Background: a satellite battery has two rows of four 18650 cells. At one end of the pack, the four poles of each row must be joined in parallel.

Requirements for the joining piece, four a year:
- Poles in a line, 18.7 mm apart. The plus poles are 6.6 mm across, with an insulating ring round them that is open to 9 mm.
- The other row lies 19 mm away and must stay insulated from it.
- The plastic holder leaves 74.8 mm along the row, and 0.5 mm beyond the cell ends.
- One lead is soldered on midway between the first two cells, where the holder has a groove for it, 3 mm wide and 2 mm deeper. The row gives 3 A at most.
- The joints must survive launch vibration, and the cells mustn't be overheated when they are made.

Spot welding heats a cell for only a moment, and thin stainless takes it well because its own resistance puts the heat in the joint. I cut the piece from 0.2 mm stainless 304, which leaves 0.3 mm to the holder.

A bare strip wouldn't take the lead, because solder with ordinary rosin flux doesn't wet stainless. So I have a spot 3 mm across, midway between the first two poles on the side away from the cells, tinned with an acid flux for stainless, and the strip washed clean. The lead is then soldered to the tin with rosin flux, before the strip is welded on, so the iron never heats a cell. The spot faces the holder's groove, which has room for the solder.

It's a plain strip, 64.1 mm long: three pitches of 18.7 and 8 mm more, so it reaches 4 mm past the outer poles' centres. At 8 mm wide it covers a plus pole and lies within the ring's 9 mm opening over the pole itself. It also stays 11 mm from the strip on the next row. The corners are rounded to 1 mm, so they don't cut into the insulation.

Stainless conducts poorly, so I check the drop. The section of 1.6 mm² has 0.45 mΩ for each millimetre. From the lead to the farthest cell, with 2.25, 1.5 and 0.75 A in the three stretches, that comes to 28 mV at full current. At 3.7 V it doesn't matter.

CAD program (CadQuery, mm):

```python
"""Terminal strip."""

import cadquery as cq

RAIL_R = 1
CELL_PITCH = 18.7  # IEC 61960: an 18650 cell is up to 18.6 across
ROW_PITCH = 19
CELL_ROWS = (4, 2)
NICKEL_T = 0.2
NICKEL_W = 8
NICKEL_L = (CELL_ROWS[0] - 1) * CELL_PITCH + NICKEL_W


def nickel_strip(rows):
    return (
        cq.Workplane("XY")
        .rect(NICKEL_L, NICKEL_W + (rows - 1) * ROW_PITCH)
        .extrude(NICKEL_T)
        .edges("|Z")
        .fillet(RAIL_R)
    )


strip = nickel_strip(1)  # for the lead, the top is tinned 3 across at x = -CELL_PITCH, with acid flux, and washed

result = strip
```
